Neighbouring poles of a circuit breaker must trip together. This part passes the movement of one pole's latch to the next through the walls between them.

- Each latch has a bore of 2.12 mm, parallel to its pivot and 7.7 mm from it. The two bores face each other across a 5.5 mm gap, and at least 5 mm of each is free for this part.
- A latch needs about 0.6 mm of movement at the bore to release. Most of that must be free, so that a weak release does not have to move its neighbour.
- The opening mechanism then throws the latch with up to 160 Nmm, and this must reach the next one.
- The part moves along an arc, through a slot 2.4 mm wide. Midway, the walls form a recess 1.8 mm deep that leaves room for 5.2 mm diameter all along the arc.
- The poles are at 400 V to each other.
- Yearly need: 1,000,000.

It joins poles at 400 V, so it has to be plastic. I mould it in PBT-GF30, stiff enough for a thin pin, with the mould parted along the axis.

The free movement comes from thin ends. At 1.6 mm in the 2.12 mm bores they have 0.26 mm of play all round, so two latches can move about 0.5 mm against each other from the middle position. The centre is 2 mm thick and 5.3 mm long. It nearly fills the gap between the latches.

A loose pin would tilt and wander. A disc 5 mm in diameter and 1.6 mm thick runs in the recess and keeps it centred endways and nearly square: with 0.2 mm of play it can tilt by 0.2 / 5 = 0.04. Across the 5.5 mm gap that adds 0.2 mm to the free movement, which makes about 0.7 mm in all.

The throw gives 160 / 7.7 = 21 N. At the tip, 5.1 mm from the step, that would mean 21 x 5.1 / 0.40 = 268 MPa and break the thin end. But the disc stops the tilt at 0.04, and the tips would touch their bores only at 0.52 / 5 = 0.10. So each latch bears at the mouth of its bore, 0.1 mm from the step and 2.75 mm from the middle. The thick centre carries the bending, at most 21 x 2.75 / 0.79 = 73 MPa, which the filled plastic takes for a short blow.

CAD program (build123d, mm):

```python
"""Coupler. Its thin ends have play in the latches: a release turns its own latch alone, and the opening mechanism throws the others."""

from build123d import *

PITCH = 17.5
PORT_DEPTH = 0.9
COUPLER_D = 2
COUPLER_BOSS_END = 6  # from the middle of a pole to the end of its latch's bore

with BuildPart() as part:
    Cylinder(COUPLER_D / 2 - 0.2, PITCH - 2)
    Cylinder(COUPLER_D / 2, PITCH - 2 * COUPLER_BOSS_END - 0.2)
    Cylinder(2.5, 2 * PORT_DEPTH - 0.2)  # runs between two poles and keeps the pin square

result = part.part
```
